A school kit's battery pack has a base, a middle piece and a lid. Design the middle piece, which closes the base and holds the cells down.

Datum: centre of the pack's underside; x across, y along, z up, in mm.
- Outside of the pack: 100 long, 36 wide at z 0 and 28, 52 wide at z 14.
- Base: up to z 14, plus a tongue at each end, 46 wide there and 38 at z 21.
- Lid: above z 22, from y -50 to 31, but only to 24 in the middle. It slides 4 along y and needs a catch at y -50. At x 0 it has a tongue, 7 wide, that slips under this piece's roof to y 27, z 24.9 to 26.1, and at y 0 a boss, 4.8 across, down to z 17. A screw from below into that boss holds it shut.
- Two cells, up to 18.6 across, axes at x ±12, z 14.6, y -38 to 27. A steel bridge joins them at y -38, and a wire runs from it between them.
- Posts at (±14, ±43), top z 6.3, for 2.2 x 19 screws from below, heads at z 4.7. A 1.2 board lies on the posts at y 43.
- M4 nuts in both ends at z 14 must not lift.
- Socket nose, 7.6 across, at y 34, z 14, on the +x side.

UL 94 V-0. 20,000 a year.

The piece does many small jobs at once, which suits a moulding. V-0 ABS meets the flame rating, and the walls are 1.8 mm.

Two bars, 8 mm wide at y -32 and 12, arch over the cells and keep them down. Their middles are cut away below z 24.4, so the wire can run between the cells. From the first bar to the end wall the roof is closed, which covers the cells' joined ends.

Four bosses reach down to the base's posts. The two at y 43 stop 1.2 higher and so clamp the board. Each boss is bored clear up to z 17, and the screw cuts its thread above that, for about 6.7 mm up to its tip at z 23.7. The holes are blind, so no screw shows on top.

At each end a rib comes down to z 18.1, just above the nut, and keeps it in place. A small peg at y -50 faces outwards and holds that end of the sliding lid down. One slide in the mould forms it with its recess. The peg points along the lid's travel, so it can't stop the lid from sliding open; the lid's screw does that. The edge at z 14 has half of the socket's 8 mm hole.

The part in CadQuery (millimetres):

```python
"""Pack frame."""

import math
import cadquery as cq

HEX_AF = 7
TAPPING_PILOT = 1.7
TAPPING_HOLE = 2.4
PACK_W, PACK_FLAT, PACK_H, PACK_L, PACK_R, PACK_BEVEL = 52, 36, 28, 100, 2, 1.2
WALL, RIB, SEAM, DRAFT = 1.8, 1.2, 0.1, 1
PACK_MID = PACK_H / 2
TONGUE_W, TONGUE_TOP_W, TONGUE_Z = 46, 38, 21
LID_Z, LID_END, LID_BULGE, LID_BULGE_W, LID_BULGE_ROOT = 22, 31, 24, 10, 26
LATCH_W, LATCH_TIP_W, LATCH_Z, LATCH_SLOT_W, LATCH_SLOT_H, LATCH_SLOT_Z = 11, 6.5, 22.8, 4, 1.3, 24.6
PEG_TAPER = 8
BARS, BAR_W, BAR_ROOT, WIRE_WAY = (-32, 12), 8, 19, 16  # the frame's bars over the cells
POST_X = 14
POST_Y = 43
POST_Z = 17
BOSS_D = 4.6
KEEPER_Y = 45
CELL_D = 18.4
CELL_L = 65
CELL_X = 12
CELL_Z = 14.5
CELL_START = -38.4
CELL_BAY = 18.7
STRIP_T = 0.3
JACK_Y = 34
JACK_HOLE = 8
JACK_X = 20
JACK_AXIS = 6.5
GUARD_T = 1.2
GUARD_Z = PACK_MID - JACK_AXIS - GUARD_T
SIDES = (-1, 1)


def cos(degrees):
    return math.cos(math.radians(degrees))


def tan(degrees):
    return math.tan(math.radians(degrees))


def block(x, y, z):
    """A box between the limits x, y and z."""
    x, y, z = sorted(x), sorted(y), sorted(z)
    return cq.Workplane(origin=(x[0], y[0], z[0])).box(x[1] - x[0], y[1] - y[0], z[1] - z[0], centered=False)


def peg(at, way, d, length, draft=0):
    """A cylinder, or a cone that narrows by its draft."""
    at, way = cq.Vector(*at), cq.Vector(*way)
    if draft:
        return cq.Solid.makeCone(d / 2, d / 2 - length * tan(draft), length, at, way)
    return cq.Solid.makeCylinder(d / 2, length, at, way)


def rib(x, y, root, tip, draft=DRAFT / 2):
    """A drafted box that has the limits x and y at its tip and thickens toward its root."""
    x, y, grow = sorted(x), sorted(y), abs(tip - root) * tan(draft)
    return (
        cq.Workplane(origin=((x[0] + x[1]) / 2, (y[0] + y[1]) / 2, root))
        .rect(x[1] - x[0] + 2 * grow, y[1] - y[0] + 2 * grow)
        .extrude(tip - root, taper=draft)
    )


def mirrored(half):
    """The corners of an outline that is symmetric about its second axis, counter-clockwise."""
    return [*half, *[(-u, v) for u, v in reversed(half)]]


def pack_bar(inset, ends):
    """The pack's section along y, cut off at each end by the line through ends, a list of (y, z)."""
    section = (
        cq.Workplane("XZ")
        .polyline(mirrored([(PACK_FLAT / 2, 0), (PACK_W / 2, PACK_MID), (PACK_FLAT / 2, PACK_H)]))
        .close()
    )
    if inset:
        section = section.offset2D(-inset, "intersection")
    length = cq.Workplane("YZ").polyline(mirrored(ends)).close().extrude(PACK_W, both=True)
    return section.extrude(PACK_L, both=True).edges("|Y").fillet(max(PACK_R - inset, 0.6)).intersect(length)


def pack_form():
    """The outside of the closed pack."""
    lean = (PACK_MID + 1) * tan(DRAFT)
    return (
        pack_bar(0, [(PACK_L / 2 - lean, -1), (PACK_L / 2, PACK_MID), (PACK_L / 2 - lean, PACK_H + 1)])
        .edges()
        .filter(lambda e: abs(e.Center().y) > PACK_L / 2 - 1 and e.Length() < PACK_FLAT)
        .chamfer(PACK_BEVEL)
    )


def pack_room(opens, inset=WALL):
    """The inside, its ends drafted for a core that leaves upward (1) or downward (-1)."""
    lean = opens * (PACK_MID + 1) * tan(DRAFT)
    return pack_bar(inset, [(PACK_L / 2 - inset - lean, -1), (PACK_L / 2 - inset + lean, PACK_H + 1)])


def end_prism(half, start):
    """A symmetric outline in x and z, from y = start out through that end of the pack."""
    return (
        cq.Workplane("XZ", origin=(0, start, 0))
        .polyline(mirrored(half))
        .close()
        .extrude(math.copysign(PACK_R + WALL, -start))
    )


def base_zone(play=0):
    """All that belongs to the base: the lower half, and a tongue that rises at each end."""
    tongue = [(TONGUE_W / 2 + play, PACK_MID), (TONGUE_TOP_W / 2 + play, TONGUE_Z + play)]
    zone = block((-PACK_W, PACK_W), (-PACK_L, PACK_L), (-1, PACK_MID))
    for s in SIDES:
        zone = zone.union(end_prism(tongue, s * (PACK_L / 2 - WALL - 1)))
    return zone


def lid_zone():
    """All that lies above the lid's lower edge, up to its curved seam."""
    corners = mirrored([(PACK_W, -PACK_L), (PACK_W, LID_END), (LID_BULGE_ROOT / 2, LID_END), (LID_BULGE_W / 2, LID_BULGE)])
    plan = (
        cq.Sketch()
        .polygon([*corners, corners[0]])
        .vertices(cq.selectors.BoxSelector((-PACK_FLAT, 0, -1), (PACK_FLAT, PACK_L, 1)))
        .fillet(2 * PACK_R)
    )
    return cq.Workplane(origin=(0, 0, LID_Z)).placeSketch(plan).extrude(PACK_H - LID_Z + 1, taper=-DRAFT)


def under_lid():
    """The room that the lid leaves to the frame."""
    return pack_bar(WALL + SEAM, [(PACK_L, 0), (PACK_L, PACK_H)])


def latch_zone(play=0):
    return end_prism([(LATCH_TIP_W / 2 + play, LATCH_Z - play), (LATCH_W / 2 + play, PACK_H - WALL + SEAM)], -PACK_L / 2 + WALL + play)


def pack_posts():
    return [(sx * POST_X, sy * POST_Y) for sx in SIDES for sy in SIDES]


def cell_rooms():
    return [peg((s * CELL_X, CELL_START - STRIP_T - SEAM, CELL_Z + (CELL_BAY - CELL_D) / 2), (0, 1, 0), CELL_BAY, CELL_L + 2 * (STRIP_T + SEAM)) for s in SIDES]


def jack_hole():
    return peg((JACK_X + 1, JACK_Y, PACK_MID), (1, 0, 0), JACK_HOLE, PACK_W / 2)


def latch_peg(play, length, taper=0):
    """Enters the slot in the lid's latch and holds that end of the lid down."""
    return (
        cq.Workplane("XZ", origin=(0, -(PACK_L / 2 - WALL - 0.5), LATCH_SLOT_Z))
        .slot2D(LATCH_SLOT_W - 2 * play, LATCH_SLOT_H - 2 * play)
        .extrude(length, taper=taper)
    )


def pilot(x, y, top):
    return peg((x, y, POST_Z), (0, 0, 1), TAPPING_PILOT + 0.05, top - POST_Z, DRAFT / 2)


def make_pack_frame():
    inner, ceiling = PACK_L / 2 - WALL, PACK_H - WALL

    # Two bars keep the cells in their saddles; the first runs on to the end wall and covers the bridge
    deck = cq.Workplane()
    for y in BARS:
        deck = deck.add(rib((-PACK_W, PACK_W), (y - BAR_W / 2, y + BAR_W / 2), ceiling, BAR_ROOT))
    deck = (
        deck.combine()
        .cut(rib((-WIRE_WAY / 2, WIRE_WAY / 2), (-PACK_L, PACK_L), BAR_ROOT - 1, ceiling - WALL))
        .union(block((-PACK_W, PACK_W), (-inner - 0.5, BARS[0]), (ceiling - WALL, ceiling)))
        .intersect(under_lid().union(pack_room(-1, WALL / 2).cut(lid_zone())))
    )
    for room in cell_rooms():
        deck = deck.cut(room)

    part = (
        pack_form()
        .cut(base_zone(SEAM))
        .cut(pack_room(-1))
        .cut(lid_zone().cut(under_lid()))
        .union(deck)
        .union(rib((-LATCH_W / 2 - 1, LATCH_W / 2 + 1), (-inner - 0.5, -inner + RIB), ceiling - 1, LID_Z))
        .cut(latch_zone(SEAM))
        .union(latch_peg(SEAM / 2, WALL - 0.2, PEG_TAPER))
    )
    for x, y in pack_posts():
        # The rear bosses clamp the protection board onto the base's posts
        root, tip, blind = (ceiling + 0.5, GUARD_Z + GUARD_T, ceiling) if y > 0 else (ceiling - 1, GUARD_Z, ceiling - WALL)
        part = (
            part.union(peg((x, y, root), (0, 0, -1), BOSS_D + 0.3, root - tip, DRAFT / 2))
            .cut(peg((x, y, tip), (0, 0, 1), TAPPING_HOLE + 0.2, POST_Z - tip, DRAFT / 2))
            .cut(pilot(x, y, blind))
        )
    for s in SIDES:
        # Keeps the end nut in its pocket
        root = ceiling + (0.5 if s > 0 else -1)
        part = part.union(
            rib((-2, 2), (s * KEEPER_Y, s * (KEEPER_Y + RIB)), root, PACK_MID + HEX_AF / 2 / cos(30) + SEAM)
        ).union(
            rib((-RIB / 2, RIB / 2), (s * (KEEPER_Y + RIB / 2), s * (inner - 0.5 if s < 0 else inner + 0.5)), root, LID_Z)
        )
    return part.cut(jack_hole())


result = make_pack_frame()
```
